Please design the lower of the two plates that form the centre of our parcel quadcopter. Datum: the plate's centre, x across, y along.

Holes for M4 screws:
- four arm roots, on the diagonals: 116.3 and 154.6 mm out, 13 mm to each side
- two leg sockets: x ±107 and ±119, y ±8
- frame spacers: x ±62, y ±116
- battery hangers: (±40, −98), (±98.5, −50), (±98.5, 92)

The power board needs M3 holes at x ±47, y ±22. The legs turn down 127 mm from the centre at each side, so the plate must end before that.

At full thrust each arm pulls outward with 750 N in the plate's plane. In the hardest landing each leg socket pulls outward with about 4.6 kN through its four screws, and bends the plate beside them. Keep it light. We need 20 a year.

The holes are given, so I choose the outline, the thickness, the openings and the alloy. A flat plate for 20 aircraft a year is laser-cut, then anodised.

The hard landing picks the alloy. In a 2 mm plate I estimate 320 MPa of bending beside the sockets, above the 276 MPa at which 6061-T6 yields; 7075-T6 yields near 500. At 2 mm, 4.6 kN on four M4 screws gives 4,600 / (4 × 4 × 2) = 144 MPa of bearing pressure, which is fine. A drop test must still confirm the bending.

The outline is a 252 mm square, which stops 1 mm short of the legs. Its corners are cut to 322 mm across, leaving about 4 mm of metal outside the outermost root holes.

To save weight I open a 56 mm hole in the centre and four windows on the x and y axes. The diagonals stay whole, because the arms pull along them.

CAD program (CadQuery, mm):

```python
"""Lower plate."""

import math
import cadquery as cq

SIDES = (-1, 1)
CLEAR = {3: 3.4, 4: 4.5, 5: 5.1}  # clearance holes
PLATE_T, PLATE_GAP, PLATE_HALF, PLATE_DIAGONAL = 2, 40, 126, 161
ROOT_R = 133
PLATE_SPACERS = [(62 * sx, 116 * sy) for sy in SIDES for sx in SIDES]
STOP_Y, GUIDE_X, STRAP_Y = -98, 98.5, 92
TRAY_SPACERS = [(x * s, y) for x, y in ((40, STOP_Y), (GUIDE_X, -50), (GUIDE_X, STRAP_Y)) for s in SIDES]
RISE = 7
AZIMUTHS = (225, 135, 45, 315)  # front right, rear right, rear left, front left
FLANGE_X = 19
ROOT_SCREW_Y = 13
SOCKET_SCREW_X = (107, 119)
SOCKET_SCREW_Y = 8
BOARD_SCREWS = [(47 * sx, 22 * sy) for sy in SIDES for sx in SIDES]


def cos(degrees):
    return math.cos(math.radians(degrees))


def sin(degrees):
    return math.sin(math.radians(degrees))


def tan(degrees):
    return math.tan(math.radians(degrees))


def point(azimuth, x, y):
    return (x * cos(azimuth) - y * sin(azimuth), x * sin(azimuth) + y * cos(azimuth))


def windows(body, rows):
    """Cut round-cornered openings (x, y, width, height) in the body, on both sides of x = 0."""
    for x, y, w, h in rows:
        window = (
            cq.Workplane("XY")
            .box(w, h, PLATE_T, centered=(True, True, False))
            .edges("|Z")
            .fillet(min(8, 0.4 * min(w, h)))
        )
        for px, py in {(x, y), (-x, y)}:
            body = body.cut(window.translate((px, py, 0)))
    return body


def root_screws(side):
    """Where a root's screws pass the upper (1) or lower (-1) plate, level, from the root's middle."""
    return [(s * FLANGE_X / cos(RISE) - side * PLATE_GAP / 2 * tan(RISE), t * ROOT_SCREW_Y) for s in SIDES for t in SIDES]


def plate_screws(side):
    roots = [point(a, ROOT_R + x, y) for a in AZIMUTHS for x, y in root_screws(side)]
    return roots + [(s * x, t * SOCKET_SCREW_Y) for s in SIDES for x in SOCKET_SCREW_X for t in SIDES] + PLATE_SPACERS


def plate_outline():
    near = PLATE_DIAGONAL * math.sqrt(2) - PLATE_HALF
    return [point(a, x, y) for a in (0, 90, 180, 270) for x, y in ((PLATE_HALF, near), (near, PLATE_HALF))]


plate = cq.Workplane("XY").polyline(plate_outline()).close().extrude(PLATE_T).edges("|Z").fillet(6)
plate = windows(plate, [(76, 0, 28, 56), (0, -74, 44, 40), (0, 74, 44, 40)])  # the diagonals stay wide: they carry the arms
plate = (
    plate.faces(">Z")
    .workplane(origin=(0, 0, 0))
    .hole(2 * 28)
    .pushPoints(plate_screws(-1) + TRAY_SPACERS)
    .hole(CLEAR[4])
    .pushPoints(BOARD_SCREWS)
    .hole(CLEAR[3])
)

result = plate
```
